- Sits on a screw shaft between its thrust bearing and the locknut that clamps the bearing's inner ring.
- Shaft: M10 x 0.75 thread, turning at up to 3,000 rpm.
- Inner ring: 13 mm outside, its bore chamfered to 10.6 mm.
- Measured from that ring's face, a fixed housing lip with a 17 mm bore extends 1 mm toward the locknut.
- Locknut: pressing face 13.5 mm, body 18 mm across, 5.2 mm long. A coupling starts 8.5 mm from the ring's face.
- It passes on 565 N of thrust, and the clamping must not bend the shaft.
- 1,000 a year, running in light grease.

The locknut's body is wider than the housing lip's bore, so without a spacer it would turn very close to the lip. A length of 1.5 mm keeps it 0.5 mm clear, and leaves 1.8 mm between locknut and coupling.

The outside is 12.8 mm: it stays within the inner ring's face and runs 2.1 mm clear of the lip. The 10.1 mm bore slides over the thread. Contact runs from 10.6 to 12.8 mm in diameter, about 40 mm², so 565 N presses with 14 MPa.

Faces out of parallel would let the locknut bend the shaft. The ring is therefore turned and parted off in free-cutting steel, and then both faces are ground parallel.

The model, in CadQuery:

```python
"""Spacer."""

import cadquery as cq

SPACER_D, SPACER_BORE, SPACER_L = 12.8, 10.1, 1.5

result = (
    cq.Workplane("XY")
    .circle(SPACER_D / 2)
    .circle(SPACER_BORE / 2)
    .extrude(SPACER_L)
)
```
